Ahead of the pleated filter in a robot vacuum's bin, a fine nylon mesh catches the coarse dust, and this part holds the mesh flat; 60,000 a year. It slides down between two rails into a bay 99.7 mm wide and 48 mm high, in front of a filter 96 x 44 x 10 mm, and the slot is 12.3 mm deep for filter, frame and 0.2 mm mesh together. When the mesh clogs, 1,200 Pa pushes it back towards the filter, about 6 N in all; owners pull it out to brush or rinse it.

The slot leaves 2.1 mm once filter and mesh are in. I make the frame 2 mm thick, so the stack has 0.1 mm of play and cannot rattle much. Its outline, 99.5 x 48 mm, is 0.2 mm narrower than the bay and slides without sticking.

An open frame would let a clogged mesh belly into the pleats. Bars 4 mm wide divide it into three by two windows, each about 28 x 18 mm, which keeps over 60% of the area open. An upright bar carries about a third of the 6 N over 44 mm: 2 × 44 / 8 = 11 N·mm on a section modulus of 2.7 mm³, or 4 MPa.

ABS is plenty for that and does not mind water. The piece is a flat moulding without slides. The windows have 2 mm corners, where dust brushes out easily, and 2° of draft. The mesh is glued to the front face, where the air presses it on to the bars.

The part in CadQuery (millimetres):

```python
"""Mesh frame."""

import cadquery as cq

PLAY = 0.2
FILTER_BAY = (99.7, 48)
MESH_FRAME_T = 2

width, height, bar, columns, rows = FILTER_BAY[0] - PLAY, FILTER_BAY[1], 4, 3, 2
pane = ((width - bar) / columns, (height - bar) / rows)

rim = cq.Sketch().rect(width, height).vertices().fillet(1)
panes = (
    cq.Sketch()
    .rarray(*pane, columns, rows)
    .rect(pane[0] - bar, pane[1] - bar)
    .reset()
    .vertices()
    .fillet(2)
)

frame = (
    cq.Workplane("XY")
    .placeSketch(rim)
    .extrude(MESH_FRAME_T, taper=2)
    .faces(">Z")
    .workplane(origin=(0, 0, MESH_FRAME_T))
    .placeSketch(panes)
    .cutBlind(-MESH_FRAME_T, taper=2)
)

result = frame
```
